- Six of these hold a stack of ring-shaped column parts together between a base and a top plate.
- Datum: underside of the base. The base is 30 mm thick and tapped M12 right through; the top plate's upper face is at 710 mm.
- All six stand on a 270 mm circle. The stack between is 240 mm across, with water pipes round it that reach out to 256 mm, and a 300 mm ring near the top that has 13.5 mm holes; the top plate's holes are 12.2 mm.
- An M12 nut, 10.8 mm high, goes on top.
- The column is hoisted by its top, with about 180 kg hanging below the nuts.
- Magnetic lenses stand right beside the parts, and their field must not be disturbed.
- 72 a year.

Load hardly matters here. If a single rod took all 180 kg, its M12 thread would see about 21 MPa (1770 N on 84 mm²). The lenses decide the material: annealed 304 is practically non-magnetic, where plain steel would draw their field. Cold drawing makes 304 slightly magnetic, so the bar must be ordered solution-annealed and ground. It then yields at about 190 MPa, still nine times the hanging load. The nuts pull harder: the 50 N m usual for M12 stainless would put about 250 MPa into so soft a rod and stretch it. They are tightened to 20 N m instead, which puts about 8.3 kN, or 100 MPa, into each rod (nut factor 0.2). The rod is 12 mm bright bar, so it needs no turning along its length and passes the 12.2 mm holes. It stands 9 mm clear of the stack and just under 1 mm clear of the pipes. It is sawn to 720 mm, chamfered 0.5 mm and threaded for 25 mm at each end. With its foot 6 mm above the base's underside it has 24 mm of thread in the base, two diameters. At the top it stands 16 mm above the plate, enough for the nut and 5 mm over.

CAD program (OpenSCAD, mm):

```openscad
// Tie rod. It is drawn from its foot, z = 0, which stands 6 mm above the base's underside; the heights listed here count from that underside.

$fn = 96;

COLUMN_BASE_T = 30;
HOUSING_H = 150;
LENS_H = 140;
VALVE_H = 75;
HOUSING_Z = [COLUMN_BASE_T, COLUMN_BASE_T + HOUSING_H + LENS_H];  // round the deflector, round the correctors
LENS_Z = [for (z = HOUSING_Z) z + HOUSING_H];  // objective, condenser
VALVE_Z = LENS_Z[1] + LENS_H;
GUN_Z = VALVE_Z + VALVE_H;
d = 12;
length = GUN_Z + 35;
chamfer = 0.5;

module pin() {
    rotate_extrude()
        polygon([
            [0, 0],
            [d / 2 - chamfer, 0],
            [d / 2, chamfer],
            [d / 2, length - chamfer],
            [d / 2 - chamfer, length],
            [0, length]
        ]);
}

pin();
```
